Fitters open this cover to reach the plugs in a servo motor's connection box, then close it again against dust and splashes. The box's rim is nominally 178 mm across its flat sides, which end in lobes of radius 9 round the screws; between the lobes its radius is 90 mm, and it is cut off straight 67 mm to one side of the axis. On the opposite side it is set back to x = -86 over a width of 74 mm, where the harness's gland cover goes. It has M5 threads at (±45, ±80), (-80, ±45) and (61, 0), and a groove 2.3 mm deep with a 3 mm O-ring that runs inside the screws. The cover must press that ring down to the rim all the way round. Behind the rim 37 mm are free. Yearly need: 4,000.

The O-ring's groove is in the box, so the lid can be a plain flat plate with no machining. It is laser cut from 3 mm 5052-H32, tumbled and painted. No forming tool is needed.

When the plate meets the rim, the ring is squeezed from 3 to 2.3 mm, or 23%. The seven threads are at most 90 mm apart, which is the longest span that the plate has to bridge; whether 3 mm keeps the ring tight there is a matter for a splash test.

The outline follows the box's lobes, 0.5 mm inside their nominal line, and the two corners at the straight cut have a radius of 3 mm. Over the gland cover's recess the plate stands out 2.5 mm beyond the rim. The 5.5 mm holes leave the M5 screws enough play for a painted plate on a cast box.

The model, in build123d:

```python
"""Lid."""

import math
from build123d import *

HALF = 89
LOBE_X, LOBE_Y, LOBE_R = 45, 80, 9
FLANK = LOBE_X + LOBE_R
ROOT_R = 3
LID_T = 3
EAR_KINK = 47
BOX_WAIST = 90
SLOPE_X = 67
LID_MIDDLE_X = 61
CLEARANCE = {4: 4.5, 5: 5.5, 6: 6.6, 8: 9, 10: 11}


def polar(r, angle):
    return r * math.cos(math.radians(angle)), r * math.sin(math.radians(angle))


def swung(point, angle):
    c, s = polar(1, angle)
    return (point[0] * c - point[1] * s, point[0] * s + point[1] * c, *point[2:])


def four(x, y):
    return [(x, y), (-x, y), (-x, -y), (x, -y)]


def lean(length, angle):
    return length * math.tan(math.radians(angle))


QUARTERS = (0, 90, 180, 270)
LID_SCREWS = [*four(LOBE_X, LOBE_Y), (-LOBE_Y, LOBE_X), (-LOBE_Y, -LOBE_X), (LID_MIDDLE_X, 0)]


def outline(points, plane=Plane.XY):
    """A polygon; a corner's third number is its radius."""
    with BuildSketch(plane) as sketch:
        with BuildLine():
            Polyline(*[p[:2] for p in points], close=True)
        make_face()
        for x, y, r in [p for p in points if len(p) == 3]:
            fillet(sketch.vertices().sort_by_distance((x, y, 0))[0], r)
    return sketch.sketch


def discs(places, d, z=0):
    with BuildSketch(Plane.XY.offset(z)) as sketch:
        with Locations(*places):
            Circle(d / 2)
    return sketch.sketch


def lobed(z=0, inset=0, waist=HALF, flank=FLANK, crest=LOBE_R, fall=0):
    """The outline with four flat sides that end in lobes. fall: the angle at which the sides slope toward the lobes; 0 for this lid."""
    half, flank = HALF - inset, flank - inset
    drop = lean(flank - EAR_KINK, fall)
    corner = [(EAR_KINK, half), (flank, half - drop, crest - inset)] if fall else [(flank, half, crest - inset)]
    corner += [(flank, flank), *[(p[1], p[0], *p[2:]) for p in reversed(corner)]]
    with BuildSketch(Plane.XY.offset(z)) as sketch:
        Circle(waist - inset)
        Rectangle(2 * LOBE_Y, 2 * LOBE_Y, mode=Mode.INTERSECT)
        add(outline([swung(p, a) for a in QUARTERS for p in reversed(corner)]))
        roots = [v for v in sketch.vertices() if abs(math.hypot(v.X, v.Y) - waist + inset) < 0.01]
        fillet(roots, ROOT_R + inset)
    return sketch.sketch


with BuildPart() as lid:
    with BuildSketch() as sketch:
        add(lobed(inset=0.5, waist=BOX_WAIST))
        with Locations((SLOPE_X, 0)):
            Rectangle(HALF, 2 * HALF, align=(Align.MIN, Align.CENTER), mode=Mode.SUBTRACT)
        fillet(sketch.vertices().group_by(Axis.X)[-1], 3)
        add(discs(LID_SCREWS, CLEARANCE[5]), mode=Mode.SUBTRACT)
    extrude(amount=LID_T)

result = lid.part
```
